- Base of a valve cartridge: it leads water between a tap body and a ceramic disc, and stops the cartridge from turning.
- Datum: pocket floor and axis, x to the front.
- Floor: inlets 7 mm at (6, ±7.5), outlet 10 mm at (−8, 0); blind holes 4 mm, 2.5 deep, at (−6, ±14).
- Disc: 32 across, 5 thick, ports in line with the floor's. Its underside floats at 4.75. Two notches 3.2 wide start 14.5 from the axis at ±y.
- O-rings on both faces: 8 × 2 at the inlets, 11 × 2 at the outlet.
- Shell: 40 outside, 36 bore, lower edge at 2. Windows at ±y are 5.8 wide, from 5.2 to 8.3, each in a spring tab 10 wide that is slit free up to 21. Notches at 45° and 225° are 5.2 wide, up to 4.7.
- 7.5 Nm of turning; water at 60 °C, 25 bar on test.
- 50,000 a year.

Hot water on both faces and seal rooms to a few hundredths call for a plastic that doesn't swell: PPS-GF40, injection moulded.

- **Seal rooms:** 1.55 deep, so the 2 mm cords are squeezed 22%. Above, the gap under the disc gives 0.25 of this, and the recess is 1.3. They are 0.2 tighter than the rings' outside, which keeps the rings in place while the cartridge is loose. The plate is 4.5 thick; 1.65 remains between upper and lower rooms.
- **Disc nest:** 32.1 across in a rim up to 8, with two 3 mm keys for the notches.
- **Turning:** two dogs take the shell's torque, and two pegs 3.7 across pass it to the floor. The pegs stand 28 apart and take it as a couple, so each bears 7500 / 28 = 268 N, or 25 MPa in shear.
- **Snap:** barbs 5 wide stand out to radius 18.5 with a sloping top, so the shell goes on by hand. The plate is open under each barb; the mould forms the undercut from below without a slide.
- **Coring:** three blind holes thin the solid places.

CAD program (FreeCAD, mm):

```python
"""Bottom plate."""

from math import radians, tan
import FreeCAD as App
import Part
from FreeCAD import Vector

INLET_X, INLET_Y, INLET_D, MIXED_X, MIXED_D = 6, 7.5, 7, -8, 10
PEG_X = -6
PEG_Y = 14
PEG_D = 3.7
PEG_L = 2
INLETS = [(INLET_X, -INLET_Y), (INLET_X, INLET_Y)]
PEGS = [(PEG_X, -PEG_Y), (PEG_X, PEG_Y)]
CARTRIDGE_D = 40
SKIRT_D = 36
FIT, PLAY, CLEAR = 0.1, 0.2, 0.3  # on diameters: play of the centring seats, grip on the seals, and play at the nest's mouth
PLATE_FLANGE, PLATE_T, RIM_H, PLATE_CORING = 2, 4.5, 8, [(-4.8, -12, 6), (-4.8, 12, 6), (13, 0, 4)]
BARB_W, BARB_Z, BARB_OUT, KEY_W, KEY_Y, DOG_W, DOG_ANGLE = 5, 5.5, 0.5, 3, 14.6, 5, 45
INLET_SEAL, OUTLET_SEAL, PORT_ROOM, FLOAT = (8, 2), (11, 2), 1.55, 0.25  # O-rings of 70 Shore A on both faces of the plate; the discs float on the upper ones
FIXED_D = 32
FIXED_Z = PLATE_T + FLOAT
PORTS = [(INLETS[0], INLET_D, INLET_SEAL), (INLETS[1], INLET_D, INLET_SEAL), ((MIXED_X, 0), MIXED_D, OUTLET_SEAL)]
DRAFT = 0.6


def lean(height, draft=DRAFT):
    """How far a drafted wall leans in over this height."""
    return height * tan(radians(draft))


def drafted_block(width, depth, height, draft, base):
    """A block centred on its base point, with all four walls leaning in."""
    x, y, inset = width / 2, depth / 2, lean(height, draft)
    # a wedge narrows along y, so it is stood up
    block = Part.makeWedge(-x, 0, -y, -y + inset, -x + inset, x, height, y, y - inset, x - inset)
    return block.rotated(Vector(0, 0, 0), Vector(1, 0, 0), 90).translated(base)


def dogs():
    """Two dogs on the bottom plate take the shell's torque, which the pegs pass on."""
    height = PLATE_T - PLATE_FLANGE
    bar = Part.makeBox(
        2 * CARTRIDGE_D, DOG_W, height, Vector(-CARTRIDGE_D, -DOG_W / 2, PLATE_FLANGE)
    ).rotated(Vector(0, 0, 0), Vector(0, 0, 1), DOG_ANGLE)
    return Part.makeCylinder(CARTRIDGE_D / 2, height, Vector(0, 0, PLATE_FLANGE)).common(bar)


def barb_windows():
    """The bottom plate is open under each barb."""
    return [
        drafted_block(BARB_W + 0.6, CARTRIDGE_D - SKIRT_D + 1.2, BARB_Z, 2, Vector(0, y, 0))
        for y in (-CARTRIDGE_D / 2, CARTRIDGE_D / 2)
    ]


rim = (SKIRT_D - FIT) / 2

profile = [(rim - 1, BARB_Z), (SKIRT_D / 2 + BARB_OUT, BARB_Z), (SKIRT_D / 2 + BARB_OUT, BARB_Z + 0.5),
           (rim - 0.3, RIM_H), (rim - 1, RIM_H), (rim - 1, BARB_Z)]
barb = Part.Face(Part.makePolygon([Vector(-BARB_W / 2, y, z) for y, z in profile])).extrude(Vector(BARB_W, 0, 0))
barbs = [barb, barb.mirror(Vector(0, 0, 0), Vector(0, 1, 0))]

# nest of the fixed disc, with two keys
keys = [
    drafted_block(KEY_W, 2 * KEY_W, RIM_H - PLATE_T, 1, Vector(0, y, PLATE_T))
    for y in (KEY_Y + KEY_W, -KEY_Y - KEY_W)
]
nest = Part.makeCone(
    (FIXED_D + FIT) / 2, (FIXED_D + CLEAR) / 2, RIM_H - PLATE_T, Vector(0, 0, PLATE_T)
).cut(keys)

plate = Part.makeCylinder(CARTRIDGE_D / 2, PLATE_FLANGE)
plate = plate.fuse(Part.makeCone(rim, rim - lean(RIM_H), RIM_H))
plate = plate.fuse(dogs()).fuse(barbs).removeSplitter()
plate = plate.cut(barb_windows()).cut(nest)

for place, bore, (ring, cord) in PORTS:
    plate = plate.cut(Part.makeCylinder(bore / 2, RIM_H, Vector(*place, 0)))
    for z in (0, FIXED_Z - PORT_ROOM):  # tight round the seals, so that they stay in a loose cartridge
        plate = plate.cut(Part.makeCylinder((ring - PLAY) / 2 + cord, PORT_ROOM, Vector(*place, z)))

for x, y, d in PLATE_CORING:
    plate = plate.cut(Part.makeCylinder(d / 2, PLATE_T - PLATE_FLANGE, Vector(x, y, PLATE_FLANGE)))

pegs = [Part.makeCylinder(PEG_D / 2, PEG_L, Vector(x, y, -PEG_L)) for x, y in PEGS]

result = plate.fuse(pegs).removeSplitter()
Part.show(result)
```
